In a brushless drone motor the cap joins the magnet ring to the shaft and drives the propeller. Take the shaft collar's upper face as zero, in mm, up positive. The shaft's 5.03 seat rises from there to 5, where a 15 mm propeller hub is clamped down by a nut. The steel ring, 37.6 outside and 34.4 inside, has its top at −1.5. Fourteen magnets inside it, 1.4 thick and 21° wide each, must end at −3.5 and be evenly spaced. The windings reach up to −2.1 within 14 mm of the axis, and the stator's core, 31 across, up to −4. The cap passes 0.62 N·m at up to 20,000 rpm and has to let cooling air through. The yearly need is 40,000, four to a craft.

Ring, shaft and propeller must share one axis at 20,000 rpm, so the cap is turned, in 7075-T6 for strength at low mass. The air openings and teeth are milled afterwards.

A 34.36 mm spigot centres the ring and leaves room for glue. Its lower face is the magnets' stop. Fourteen teeth, 1.15 mm wide and 1.5 mm high, stand below it and space the magnets, whose gaps are about 1.3 mm at their narrowest.

The recess's ceiling is level with the collar, 2.1 mm above the windings. The teeth reach 1 mm below the top of the stator's core, so the recess is 31.6 mm across and clears the core by 0.3 mm all round. Six windows open through the rim and leave spokes 3 mm wide. Torque puts only 620 / 9.5 / 6 = 11 N on each spoke at its root.

The top slopes up from the rim to a 16 mm seat, a little wider than the hub. Twelve vee grooves, 0.4 mm deep, grip the hub, so that the drive doesn't rest on smooth friction alone. The bore is 5.00 mm, for a press on the shaft.

The model, in build123d:

```python
"""Bell cap. z is measured from the motor's foot: the shaft collar's upper face is at z = 28."""

import math
from build123d import *

POLES = 14
BELL_D, RING_BORE, RING_Z, RING_H, GLUE = 37.6, 34.4, 5.5, 21, 0.04
CAP_RECESS_D, CAP_SPIGOT, CAP_FLOOR, CAP_RIM, CAP_TOP, CAP_SEAT_D = 31.6, 2, 28, 30.5, 33, 16
COMB_W, COMB_H = 1.15, 1.5  # the cap's teeth between the magnets
VENTS, VENT_IN, VENT_OUT, SPOKE_W, VENT_R, RIM_NOTCH, NOTCH_FLOOR = 6, 9.5, 15.3, 3, 1.6, 9, 27.7
SERRATIONS, SERRATION_R, SERRATION_H = 12, 4, 0.4  # vee grooves in the propeller's seat, from that radius outward
SHAFT_D = 5
DOWN = (Align.CENTER, Align.CENTER, Align.MAX)


def rounded(corners):
    """A face through (x, y, radius) corners."""
    points, edges, ends = [Vector(c[0], c[1]) for c in corners], [], []
    for k, p in enumerate(points):
        a, b, r = (points[k - 1] - p).normalized(), (points[(k + 1) % len(points)] - p).normalized(), corners[k][2]
        half = math.radians(a.get_angle(b)) / 2
        ends.append((p + a * r / math.tan(half), p + (a + b).normalized() * (r / math.sin(half) - r), p + b * r / math.tan(half)) if r else (p, p, p))
    for k, (start, middle, end) in enumerate(ends):
        edges.append(Edge.make_line(ends[k - 1][2], start))
        if corners[k][2]:
            edges.append(Edge.make_three_point_arc(start, middle, end))
    face = Face(Wire(edges))
    return face if face.normal_at().Z > 0 else -face


def both_sides(half):
    return half + [(-x, y, r) for x, y, r in reversed(half) if x]


def vent():
    """One window between two spokes of the bell."""
    half = math.pi / VENTS
    corner = lambda x: (x, x * math.tan(half) - SPOKE_W / 2 / math.cos(half))
    (x0, y0), (x1, y1) = corner(VENT_IN), corner(VENT_OUT - 1.5)
    return rounded([(x0, -y0, VENT_R), (x1, -y1, VENT_R), (VENT_OUT + 0.4, 0, 10), (x1, y1, VENT_R), (x0, y0, VENT_R)])


def rim_notch():
    """Opens a vent through the rim."""
    return Pos(BELL_D / 2 - 1) * rounded(both_sides([(5.5, -RIM_NOTCH / 2, 2.6), (5.5, RIM_NOTCH / 2, 2.6)]))


def comb_tooth():
    return Pos((CAP_RECESS_D + RING_BORE) / 4) * rounded(both_sides([(1.5, -COMB_W / 2, 0.4), (1.5, COMB_W / 2, 0.4)]))


seat, spigot = RING_Z + RING_H, (RING_BORE - GLUE) / 2
foot = seat - CAP_SPIGOT - COMB_H
with BuildPart() as groove:
    with BuildSketch(Plane.YZ.offset(SERRATION_R)):
        Polygon((0, CAP_TOP - SERRATION_H), (SERRATION_H, CAP_TOP), (-SERRATION_H, CAP_TOP), align=None)
    extrude(amount=VENT_IN - SERRATION_R)
    with Locations((SERRATION_R, 0, CAP_TOP)):
        Cone(0, SERRATION_H, SERRATION_H, rotation=(0, 0, 90), align=DOWN)
with BuildPart() as part:
    with BuildSketch(Plane.XZ):
        Polygon((SHAFT_D / 2 + 0.3, CAP_FLOOR), (CAP_RECESS_D / 2, CAP_FLOOR), (CAP_RECESS_D / 2, foot), (spigot - 0.3, foot),
                (spigot, foot + 0.3), (spigot, seat), (BELL_D / 2, seat), (BELL_D / 2, CAP_RIM - 1), (BELL_D / 2 - 1, CAP_RIM),
                (CAP_SEAT_D / 2, CAP_TOP), (SHAFT_D / 2, CAP_TOP), (SHAFT_D / 2, CAP_FLOOR + 0.3), align=None)
    revolve(axis=Axis.Z)
    with BuildSketch(Plane.XY.offset(foot)):  # the magnets stop against the spigot, between its teeth
        Circle(BELL_D / 2)
        with PolarLocations(0, POLES):
            add(comb_tooth(), mode=Mode.SUBTRACT)
    extrude(amount=COMB_H, mode=Mode.SUBTRACT)
    with BuildSketch(Plane.XY.offset(NOTCH_FLOOR)):
        with PolarLocations(0, VENTS):
            add(vent())
            add(rim_notch())
    extrude(amount=CAP_TOP - NOTCH_FLOOR, mode=Mode.SUBTRACT)
    with PolarLocations(0, SERRATIONS):
        add(groove.part, mode=Mode.SUBTRACT)

result = part.part
```
